Carts are hitched to a towing vehicle by a 20 mm steel pin, dropped through two equal jaws with the drawbar's eye between them. Design the jaw.
- Datum: pin axis. The vehicle's flat steel mounting plate is 48 mm ahead of it.
- The jaws stand level, with 50 mm between them.
- The pin drops in and lifts out by hand, through both.
- A cart may snatch with 1,800 N, anywhere within 70° either side of straight back. A thin eye close to one jaw puts nearly all of it there.
- The drawbar's 25 kg rests on the lower jaw.
- People walk past: no sharp corners.
- Indoors, with scraping and wear at the hole. 60 jaws a year.

Strength turns out to be easy. With the whole snatch on one jaw at 70°, the root sees 1,690 N × 48 mm on a section 80 mm wide and 12 mm thick: 81,200/12,800 = 6 MPa. Straight back, 21.5 mm of metal remains behind the hole, and tearing it out means 1,800/(2 × 21.5 × 12) = 3.5 MPa. The drawbar's weight adds 245 × 48/1,920 = 6 MPa of bending.

So the 12 mm of S235 is there for a broad weld and for wear: the pin bears on 20 × 12 mm, at 7.5 MPa.

The hole is 21 mm, loose enough for a hand to drop the pin through both jaws. It is drilled through the pair in line after welding, because heat would shift two finished holes. The free corners have a 32 mm radius, for passing legs. Laser cutting gives the outline, and zinc plating follows once the hitch is welded.

The part in build123d (millimetres):

```python
"""Hitch jaw."""

from functools import cache
from build123d import *

def both(points):
    """Points and their twins on the other side of the centre line."""
    return [(side * x, y) for x, y in points for side in ((-1, 1) if x else (1,))]


TAIL_Y = 945
HEAVY = 12
HITCH_Y = 1005
JAW_W = 80
JAW_R = 32
PIN_HOLE = 21


def holes(d, points):
    """Round holes in the open sketch."""
    with Locations(*points):
        Circle(d / 2, mode=Mode.SUBTRACT)


def between(u0, u1, v0, v1, mode=Mode.ADD, r=0):
    """A rectangle in the open sketch, by its edges."""
    with Locations(((u0 + u1) / 2, (v0 + v1) / 2)):
        if r:
            RectangleRounded(abs(u1 - u0), abs(v1 - v0), r, mode=mode)
        else:
            Rectangle(abs(u1 - u0), abs(v1 - v0), mode=mode)


def round_at(sketch, points, r):
    """Rounds the corners of a sketch that lie at these points."""
    fillet([sketch.vertices().sort_by_distance((*p, 0))[0] for p in points], r)


@cache
def make_hitch_jaw():
    root = TAIL_Y + HEAVY - HITCH_Y
    with BuildPart() as jaw:
        with BuildSketch() as outline:
            between(-JAW_W / 2, JAW_W / 2, root, JAW_R)
            round_at(outline, both([(JAW_W / 2, JAW_R)]), JAW_R)
            holes(PIN_HOLE, [(0, 0)])
        extrude(amount=HEAVY)
    return jaw.part


result = make_hitch_jaw()
```
